Three wires, each 1.2 mm thick and lying side by side, leave a servo through its end wall, and rain and rinsing water must stay out. Take the middle wire's centre at the wall's inner face as zero: the wall is 1.3 mm thick, and its slot is 5.6 mm wide, closed 1.4 mm above zero and open downwards. A cooling groove 0.55 mm deep runs round the outside of the wall from 1.2 to 2.0 mm above zero, and leaves 0.75 mm of wall at the slot's top edge. From 1.4 to 2.5 mm below zero the wall steps in by 0.7 mm on its outside, and the cover's O-ring runs round that step, across the slot. A circuit board stands 1.0 mm inside the wall; the lead gets pulled in use, and 5,000 servos a year need one each.

The slot interrupts the step that the O-ring seals on, so the grommet has to rebuild it. Its body fills the 1.3 mm wall and continues below as a tongue 0.6 mm thick and 1.1 high, in line with the step.

I mould it in nitrile rubber, which seals by being squeezed: it is 0.2 mm oversize at each side of the slot and at the top. At the top it presses on only 0.75 mm of wall, and water in the cooling groove gets behind the outer flange, so the seal there is to be tested. The three holes are 1.0 mm for wires of 1.2, so they grip each core. At 1.2 mm pitch, only 0.2 mm of rubber is moulded between them, and the wires squeeze it nearly flat, so the seal there is to be tested.

Flanges lap the wall by 0.8 mm at both sides, to keep a pull on the lead from drawing the grommet through; how much of that pull reaches the solder joints is to be tested. The inner one is 0.8 mm thick and stays 0.2 clear of the board. The outer one is 1.2 thick and ends above the step, where the cover's lip comes up. The mould parts at the wires' height, and pins on a slide form the holes.

The part in CadQuery (millimetres):

```python
"""Grommet. Straddles the end wall, and carries the step of the rim across the slot. Drawn at its free size"""

import cadquery as cq

CASE_L = 41
RIM_INSET = 0.7
RIM_H = 1.1
BASE_Z = 2.7
LOW_SHOULDER_Z = BASE_Z + RIM_H
BAY_X1 = 19.2
BOARD_Z = 3.6
BOARD_T = 1
LEAD_D = 1.2
LEAD_CORES = 3
SLOT_W, SLOT_Z, GROMMET_LAP, GROMMET_IN, GROMMET_OUT = 5.6, 6.6, 0.8, 0.8, 1.2
GROMMET_SQUEEZE, GROMMET_HOLE = 0.2, 1  # pressed by the slot, and gripping each core
LEDGE_Z = BOARD_Z + BOARD_T
LEAD_Z = LEDGE_Z + LEAD_D / 2

low, high = LOW_SHOULDER_Z - LEAD_Z, SLOT_Z - LEAD_Z
wall = CASE_L / 2 - BAY_X1


def block(x, z, length, width, height):
    """Box from x and z upwards, centred across the slot"""
    return cq.Workplane("XY", origin=(x, 0, z)).box(length, width, height, centered=(False, True, False))


holes = (
    cq.Workplane("YZ")
    .rarray(LEAD_D, 1, LEAD_CORES, 1)
    .circle(GROMMET_HOLE / 2)
    .extrude(SLOT_W, both=True)
)
grommet = (
    block(0, low, wall, SLOT_W + 2 * GROMMET_SQUEEZE, high - low + GROMMET_SQUEEZE)
    .union(block(0, low - RIM_H, wall - RIM_INSET, SLOT_W + 2 * GROMMET_SQUEEZE, RIM_H))
    .union(block(-GROMMET_IN, low - RIM_H, GROMMET_IN, SLOT_W + 2 * GROMMET_LAP, high - low + RIM_H + GROMMET_LAP))
    .union(block(wall, low, GROMMET_OUT, SLOT_W + 2 * GROMMET_LAP, high - low + GROMMET_LAP))
    .cut(holes)
)

result = grommet
```
